- Joins the top of a drone's landing leg to an upright 3 mm frame plate.
- Leg: octagonal tube, 48 × 34 mm, corners cut by 10 mm, 1.2 mm wall, aluminium 6063-T6. It passes right through and leans 9.5° from upright in the plate's plane.
- Datum: the leg's axis at the block's mid-length. The plate's face lies 20 mm from it, parallel to the tube's 48 mm width.
- Plate screws: four M4, 44 mm apart across the leg and 16 mm along it, centred on the datum.
- One M6 bolt runs from the plate into the tube's wall, on the datum, to pin the leg.
- Load: up to 2.0 kN of push or 1.2 kN of pull along the leg, in a landing on two skid tips.
- The tube's size varies slightly, and the joint must not rattle.
- 48 a year, used outdoors.

Two needs meet here: take up the tube's tolerance, and carry 2 kN without trusting friction alone. A slit clamp does the first and the M6 bolt the second. The bolt's 6.2 mm hole goes through the 2.95 mm wall on the plate's side. If it carried everything, the block's wall would bear 2,000 / (6 × 2.95) = 113 MPa, which 6061-T6 takes easily. The tube's 1.2 mm wall would bear 278 MPa, about where its hole begins to stretch, so the clamp's grip must help in the hardest landing.

The block is milled from billet, 56 × 40 × 26 mm plus ears. The bore has 0.05 mm of play a side and a 0.6 mm lead-in at both ends. A 2 mm slit runs out between two ears on the side away from the plate, where one M4 screw pinches it.

The four plate screws sit beside the tube's cut corners. There the metal is nearly 11 mm deep on the screw's axis, enough for blind M4 threads that don't break into the bore. These two corners stay square; the two on the ears' side are cut away to save weight.

The part in FreeCAD (millimetres):

```python
"""Leg block. A tube block with a hole for the bolt that pins the leg."""

import math
import FreeCAD as App
import Part
from FreeCAD import Vector

BOTH = (1, -1)
UP = Vector(0, 0, 1)
RIGHT = Vector(1, 0, 0)
FRONT = Vector(0, -1, 0)
PITCH = {3: 0.5, 4: 0.7, 5: 0.8, 6: 1}
CLEAR = {3: 3.4, 4: 4.5, 5: 5.5, 6: 6.6}
CUTTER_R = 3.5  # usual inside corner of milled fittings
FRAME_TUBE = (48, 34, 10, 5)
CLAMP_PLAY = 0.05
CLAMP_LEAD = 0.6
BLOCK_W, BLOCK_D, BLOCK_CUT = 56, 40, 12.5
BLOCK_L = 26
BLOCK_ACROSS = 44
BLOCK_ALONG = 16
EAR_W, EAR_OUT, PINCH_OUT, SLIT = 16, 12, 7, 2


def outline(corners, z=0):
    """A face from its corners, (x, y, radius)."""
    turns = []
    for before, corner, after in zip(corners[-1:] + corners, corners, corners[1:] + corners[:1]):
        tip = Vector(corner[0], corner[1], z)
        back, on = ((Vector(c[0], c[1], z) - tip).normalize() for c in (before, after))
        half, radius = back.getAngle(on) / 2, corner[2]
        reach = radius / math.tan(half)
        middle = (back + on).normalize() * (radius * (1 / math.sin(half) - 1))
        turns.append((tip + back * reach, tip + middle, tip + on * reach))
    edges = []
    for turn, following in zip(turns, turns[1:] + turns[:1]):
        edges.append(Part.Arc(*turn).toShape())
        edges.append(Part.LineSegment(turn[-1], following[0]).toShape())
    return Part.Face(Part.Wire(edges))


def mirrored(half):
    """The corners of a right half, and those of the left after them."""
    return half + [(-x, y, r) for x, y, r in half[::-1]]


def octagon_corners(tube, grow=0.0):
    width, depth, cut, radius = tube
    x, y, c, r = width / 2 + grow, depth / 2 + grow, cut + grow * (2 - math.sqrt(2)), radius + grow
    return mirrored([(x - c, -y, r), (x, c - y, r), (x, y - c, r), (x - c, y, r)])


def prism(corners, length):
    return outline(corners, -length / 2).extrude(Vector(0, 0, length))


def seat(point, normal=UP):
    """Where a screw's head bears; z points out of the work."""
    return App.Placement(Vector(*point), App.Rotation(UP, normal))


def drill(shape, seats, diameter, depth):
    tool = Part.makeCylinder(diameter / 2, depth, Vector(0, 0, -depth))
    for place in seats:
        shape = shape.cut(tool.transformed(place.toMatrix()))
    return shape


def tap(shape, seats, size, engaged):
    """Blind threads: tapped and then drilled 1.5 pitches further each, to a 118 degree point."""
    core, thread = (size - PITCH[size]) / 2, engaged + 1.5 * PITCH[size]
    hole = thread + 1.5 * PITCH[size]
    section = [(0, 0), (size / 2, 0), (size / 2, -thread), (core, -thread), (core, -hole), (0, -hole - 0.6 * core), (0, 0)]
    profile = Part.Face(Part.makePolygon([Vector(r, 0, z) for r, z in section]))
    tool = profile.revolve(Vector(0, 0, 0), UP, 360)
    for place in seats:
        shape = shape.cut(tool.transformed(place.toMatrix()))
    return shape


def mouth(face):
    """The edges of the bore in a face."""
    return min(face.Wires, key=lambda w: w.BoundBox.DiagonalLength).Edges


def clamp_bore(shape, section, length):
    """The way for a tube through a clamp, with a lead-in at each end."""
    shape = shape.cut(prism(octagon_corners(section, CLAMP_PLAY), length))
    for end in (0, -1):
        face = sorted(shape.Faces, key=lambda f: f.CenterOfMass.z)[end]
        shape = shape.makeChamfer(CLAMP_LEAD, mouth(face))
    return shape


BLOCK_SEATS = [seat((i * BLOCK_ACROSS / 2, -BLOCK_D / 2, j * BLOCK_ALONG / 2), FRONT) for i in BOTH for j in BOTH]
LEG_PIN_SEAT = seat((0, -BLOCK_D / 2, 0), FRONT)
PINCH_SEAT = seat((EAR_W / 2, BLOCK_D / 2 + PINCH_OUT, 0), RIGHT)


def clamp_corners(width=BLOCK_W, depth=BLOCK_D, cut=BLOCK_CUT):
    """A clamp's outline. The front corners stay full to take screws; the ears stand on the back."""
    x, y = width / 2, depth / 2
    return mirrored([
        (x, -y, 2),
        (x, y - cut, 5),
        (x - cut, y, 5),
        (EAR_W / 2, y, CUTTER_R),
        (EAR_W / 2, y + EAR_OUT, 2),
    ])


def slit_clamp(corners, length, pinch, section=FRAME_TUBE):
    """Body, bore, slit and pinch holes of a clamp."""
    shape = clamp_bore(prism(corners, length), section, length)
    shape = shape.cut(Part.makeBox(SLIT, 70, length, Vector(-SLIT / 2, 0, -length / 2)))
    shape = drill(shape, pinch, CLEAR[4], EAR_W / 2)
    return drill(shape, pinch, 4, EAR_W)


def tube_block():
    shape = slit_clamp(clamp_corners(), BLOCK_L, [PINCH_SEAT])
    return tap(shape, BLOCK_SEATS, 4, 5)


block = drill(tube_block(), [LEG_PIN_SEAT], 6.2, 4)

result = block.removeSplitter()
Part.show(result)
```
